- One of a pair of eyes that a padlock links, to keep strangers out of a service hatch.
- Datum: the centre of the padlock's shackle, up to 12 mm thick.
- One eye is welded to a wall and the other to the hatch's edge, at right angles to it. Both faces lie 45 mm from the datum. The hatch's edge is 19 mm thick: it reaches from 16.6 mm on the wall's side of the datum to 2.5 mm beyond it.
- The two eyes lie flat over each other with 3 mm between them.
- Load: 5 kN from a crowbar. The hatch's seal puts no load on them.
- Outdoors and under water.
- 16 a year; one shape should serve both places.

Both faces are equally far from the shackle, so a single flat eye does for wall and hatch, turned by 90°. It is cut from 9.5 mm S355 and welded on by its root.

The head has a radius of 20 mm round a 14 mm hole, which leaves 13 mm of metal for a padlock to close round. Beside the hole 26 × 9.5 mm² carry the load: 20 MPa at 5 kN. The thickness is there against bolt cutters and bending rather than for that pull.

From the head the sides widen to 48 mm at the root, where prying bends it most and where the weld needs length.

The wall backs the whole root, but the hatch's edge only 19 mm of it, and that isn't enough. A pull that opens the hatch runs across its eye, 45 mm from the root: 5 kN put 390 MPa on those 19 × 9.5 mm², and S355 yields at 355 MPa. So the hatch's designer is asked for a block 40 × 40 mm and 19 mm thick, welded to the hatch's outer face before the eye goes on, flush with its edge and centred on the eye. The root is then welded to edge and block along 38 mm on both sides, and 5 kN × 45 mm over 9.5 × 38² / 6 mm³ make 98 MPa. The eye itself needs no second shape for this.

The part in CadQuery (millimetres):

```python
"""Hasp eye."""

import math
import cadquery as cq


def polar(r, angle, centre=(0, 0)):
    return (centre[0] + r * math.cos(math.radians(angle)), centre[1] + r * math.sin(math.radians(angle)))


def heading(a, b):
    return math.degrees(math.atan2(b[1] - a[1], b[0] - a[0]))


T10 = 9.53
CENTRE = [(0, 0)]
HASP_REACH = 45


def eye(before, centre, r, after):
    """An outline that runs anticlockwise round a circle, on the tangents from the corner before to the corner after."""
    start = heading(centre, before) + math.degrees(math.acos(r / math.dist(centre, before)))
    end = heading(centre, after) - math.degrees(math.acos(r / math.dist(centre, after)))
    sweep = (end - start) % 360
    return (
        cq.Workplane("XY")
        .moveTo(*before)
        .lineTo(*polar(r, start, centre))
        .threePointArc(polar(r, start + sweep / 2, centre), polar(r, start + sweep, centre))
        .lineTo(*after)
        .close()
    )


t = T10
shape = eye((-HASP_REACH, -24), (0, 0), 20, (-HASP_REACH, 24))
holes = cq.Workplane("XY").pushPoints(CENTRE).circle(14 / 2).extrude(t)

result = shape.extrude(t).cut(holes)
```
